Clamp a wafer fork on a robot's wrist, and bring it its vacuum.

Datum: the wrist axis, z = 0 on the fork's top face, x toward the wafer. The fork is 2.5 mm thick and lies on a block tapped M4 at x 32 and 60, y ±20. Fork and block end at x −40 and are 60 wide there. The fork's vacuum hole opens upward at (1, 17). The supply is a 2 mm tube that rises at (1, 0) and ends on a barbed M3 nipple, which points down and is 6 mm long. Beside it a sensor lead arches up to z 6, between x −24 and 6, in a slot 10 wide that passes through block and fork.

The wafer's edge stands at x 100. The vacuum is −70 kPa; a 0.13 kg wafer sits at x 250. Wiped with isopropanol. 25 a year.

One milled block of 6061, black anodised, both clamps and pipes. It covers the wrist from x −40 to 70, 60 wide, and so stays 30 mm short of the wafer. Four M4 screws go down through it and the fork, with heads sunk in 8 mm counterbores so that nothing stands up to catch a wipe. The top edges are chamfered 2 mm.

The slot goes on into the underside, 7.5 deep. That clears the lead's arch at 6 mm and takes the 6 mm nipple, which screws into the slot's roof.

From there the air must get 17 mm sideways to the fork's hole. A 2.5 mm bore from the side face, at z 11.5, meets both the nipple's thread and a 2 mm bore down to the fork; its mouth takes an M3 set screw as a plug. Plug and nipple go in with thread sealant, as their straight threads would leak. An O-ring of 1.5 mm cord in a seat 1.15 deep seals on the fork, squeezed by 0.35 mm.

The part in CadQuery (millimetres):

```python
"""Wrist cap. Clamps the fork, and leads the vacuum to it from the nipple in its roof by a plugged cross bore.

Here z = 0 lies on the underside of the block, 15.5 below the fork's top face.
"""

import cadquery as cq

CLEARANCE, COUNTERBORE = 4.5, 8  # M4
PORT_SEAL, SEAL_CORD, SEAL_SEAT = 4, 1.5, 1.15  # bore and cord of the O-ring at a vacuum port, and the depth of its seat
WRIST_THICK = 13
FORK_THICK = 2.5
WRIST_TAIL, WRIST_TOP, WRIST_SLOT, WRIST_ROOF = -40, 32, (10, -19), 23  # width of the slot for the lines and middle of its round rear end, and its roof in the cap
FORK_PORT, CAP_BORE, CAP_BORE_Z = (1, 17), 2.5, 27  # the vacuum's way from the nipple through the cap and down into the fork

HAND_SCREWS = [(32, -20), (32, 20), (60, -20), (60, 20)]
HAND_GRIP = 11  # from the face of the tapped piece back to the head's seat
CAP_BOTTOM = WRIST_THICK + FORK_THICK
FORK_NIPPLE = (FORK_PORT[0], 0, WRIST_ROOF)
FORK_SEAL = (*FORK_PORT, CAP_BOTTOM)
CAP_PLUG = (FORK_PORT[0], 30, CAP_BORE_Z)


def wrist_slot():
    """Through block and fork into the cap: the sensor's lead arches in it beside the tube."""
    width, rear = WRIST_SLOT
    front = FORK_PORT[0]
    return (
        cq.Workplane("XY")
        .center((rear + front) / 2, 0)
        .slot2D(front - rear + width, width)
        .extrude(WRIST_ROOF)
    )


clamp = (
    cq.Workplane("XY", origin=(WRIST_TAIL, -30, CAP_BOTTOM))
    .box(70 - WRIST_TAIL, 60, WRIST_TOP - CAP_BOTTOM, centered=False)
    .edges("|Z and <X").fillet(25)
    .edges("|Z and >X").fillet(4)
    .faces(">Z").edges().chamfer(2)
)
clamp = (
    clamp.copyWorkplane(cq.Workplane("XY", origin=(0, 0, WRIST_TOP)))
    .pushPoints(HAND_SCREWS)
    .cboreHole(CLEARANCE, COUNTERBORE, WRIST_TOP - WRIST_THICK - HAND_GRIP)
)

seal_seat = cq.Workplane("XY", origin=FORK_SEAL).circle((PORT_SEAL + 2 * SEAL_CORD + 0.2) / 2).extrude(SEAL_SEAT)
fork_bore = cq.Workplane("XY", origin=(*FORK_PORT, WRIST_THICK)).circle(2 / 2).extrude(CAP_BORE_Z - WRIST_THICK)
cross_bore = cq.Workplane("XZ", origin=CAP_PLUG).circle(CAP_BORE / 2).extrude(CAP_PLUG[1])
nipple_port = cq.Workplane("XY", origin=FORK_NIPPLE).circle(3 / 2).extrude(6)
plug_port = cq.Workplane("XZ", origin=CAP_PLUG).circle(3 / 2).extrude(6)

result = (
    clamp.cut(wrist_slot())
    .cut(seal_seat)
    .cut(fork_bore)
    .cut(cross_bore)
    .cut(nipple_port)
    .cut(plug_port)
)
```
